- Vacuum vessel of a cryopump that hangs under a gate valve. It encloses a cold radiation shield.
- Datum: the valve's sealing face and the inlet axis.
- Mouth: fits a flange with a 206.2 mm socket, whose stop lies 6.5 mm below the face. The flange's bore is 202 mm.
- Side neck: 108 mm outside, 104 mm bore, square to the inlet axis and 97 mm below the face. A refrigerator passes through it, so the full bore must stay open.
- Purge port: 17 mm stub, radial, 57 mm below the face, 45 degrees round from the neck.
- Shield inside: 196 mm across, with a dished bottom reaching 217 mm below the face. Keep 3 mm clear of it.
- Free height under the valve: 260 mm.
- Load: high vacuum inside, 1 bar outside; up to 0.25 bar above ambient during regeneration.
- The maker has no deep-drawing press. 1,200 a year.

The floor decides the shape. A flat 2 mm floor over the 202 mm bore would see about 0.75 x 0.1 x 101² / 2² = 191 MPa under atmosphere, above the 170 MPa yield of 304L. So I dish it: a 140 mm crown radius runs into a 30 mm knuckle, and only the middle 53 mm stays flat. The dish follows the shield 3 mm away and ends 222 mm below the valve face, inside the 260 mm.

Without a drawing press the pot is spun, in three stages with anneals. That suits one 2 mm wall and round corners. The straight wall carries only 0.1 x 102 / 2 = 5 MPa.

The outside is 206 mm, to enter the flange's socket, and the inside runs on flush with its 202 mm bore. The side opening is milled to 104 mm, the neck's own bore, so no edge stands in the refrigerator's way. A 17.1 mm hole takes the purge stub. 304L welds to the flange, neck and port.

CAD program (CadQuery, mm):

```python
"""Vessel. The origin is where the inlet and neck axes cross, 97 mm below the valve's sealing face; z runs up to the valve, and the neck points to -y."""

from math import cos, radians, sin
import cadquery as cq


def polar(r, angle, z=0):
    return (r * cos(radians(angle)), r * sin(radians(angle)), z)


VESSEL_R, VESSEL_WALL, VESSEL_FLOOR, INLET_FACE = 103, 2, -125, 97
CROWN_R, KNUCKLE_R, CROWN_ANGLE = 140, 30, 25
CF_T = 24.5
CF_SOCKET = 18
VESSEL_RIM = INLET_FACE - CF_T + CF_SOCKET
NECK_BORE = 104
PURGE_ANGLE = -45
PURGE_LEVEL = 40
VESSEL_PORT_D, VESSEL_PORT_DEPTH = 17.1, 4


def pot_line(inset):
    """Meridian points of the dished pot, inset from the vessel's outside: floor, crown and knuckle."""
    flat = VESSEL_R - KNUCKLE_R - (CROWN_R - KNUCKLE_R) * sin(radians(CROWN_ANGLE))
    crown_z = VESSEL_FLOOR + CROWN_R
    knuckle_z = crown_z - (CROWN_R - KNUCKLE_R) * cos(radians(CROWN_ANGLE))

    def crown(angle):
        x, z, _ = polar(CROWN_R - inset, angle)
        return (flat + x, crown_z + z)

    def knuckle(angle):
        x, z, _ = polar(KNUCKLE_R - inset, angle)
        return (VESSEL_R - KNUCKLE_R + x, knuckle_z + z)

    joint = CROWN_ANGLE - 90
    return [
        (0, VESSEL_FLOOR + inset),
        (flat, VESSEL_FLOOR + inset),
        crown(-90 + CROWN_ANGLE / 2),
        crown(joint),
        knuckle(joint / 2),
        knuckle(0),
    ]


def pot(r, wall, rim):
    outer = pot_line(VESSEL_R - r)
    inner = pot_line(VESSEL_R - r + wall)
    return (
        cq.Workplane("XZ")
        .moveTo(*outer[0])
        .lineTo(*outer[1])
        .threePointArc(outer[2], outer[3])
        .threePointArc(outer[4], outer[5])
        .lineTo(r, rim)
        .lineTo(r - wall, rim)
        .lineTo(*inner[5])
        .threePointArc(inner[4], inner[3])
        .threePointArc(inner[2], inner[1])
        .lineTo(*inner[0])
        .close()
        .revolve(360, (0, 0, 0), (0, 1, 0))
    )


neck = cq.Workplane("XZ").circle(NECK_BORE / 2).extrude(VESSEL_R + 1)

port_plane = cq.Plane(
    origin=polar(VESSEL_R, PURGE_ANGLE, PURGE_LEVEL),
    xDir=(0, 0, 1),
    normal=polar(-1, PURGE_ANGLE),
)
port = cq.Workplane(port_plane).circle(VESSEL_PORT_D / 2).extrude(VESSEL_PORT_DEPTH)

result = pot(VESSEL_R, VESSEL_WALL, VESSEL_RIM).cut(neck).cut(port)
```
